Air enters and leaves a floor robot's removable dust bin through two equal ports in its floor, and each needs a seal against the duct below, which makes 200,000 seals a year. Port and duct are 60 x 10 mm with 4 mm corner radii; the duct ends in a flat rim 2.5 mm wide, the bin's flat floor stops 2.7 mm above it, and the opening round the duct measures 69.6 x 19.6 mm. The bin is lifted out daily and may sit 0.7 mm off centre, about 2 N is available to press on each seal, and it must hold 1,300 Pa in dusty air.

With only 2 N to close it, the seal has to be very soft. Skinned foam of about 3 kPa does that: the ring's area is some 580 mm², so it pushes back with at most 1.7 N.

It is cut from 4 mm sheet on a steel-rule die, so it needs no mould and both ports use the same blank. Squeezed to 2.7 mm, it gives up about a third of its thickness, which takes up unevenness in rim and bin.

The hole equals the port, 60 x 10 mm, so no foam hangs into the air stream to catch fluff. The ring is 4 mm wide and measures 68 x 18 mm outside. That is wider than the 2.5 mm rim and still seals when the bin sits 0.7 mm to one side, while 0.8 mm remains to the opening all round.

CAD program (FreeCAD, mm):

```python
"""Bin gasket."""

import FreeCAD as App
import Part
from FreeCAD import Vector

PORT_X = 30
PORT_HALF = 5
PORT_R = 4
GASKET_WIDE = 4
GASKET_T = 4


def slab(z0, z1, grow=0):
    """The port's rounded outline, offset outward, from z0 to z1."""
    x, y = PORT_X + grow, PORT_HALF + grow
    box = Part.makeBox(2 * x, 2 * y, z1 - z0, Vector(-x, -y, z0))
    corners = [e for e in box.Edges if abs(e.Vertexes[0].Z - e.Vertexes[-1].Z) > 1e-6]
    return box.makeFillet(PORT_R + grow, corners)


gasket = slab(0, GASKET_T, GASKET_WIDE).cut(slab(0, GASKET_T))

result = gasket
Part.show(result)
```
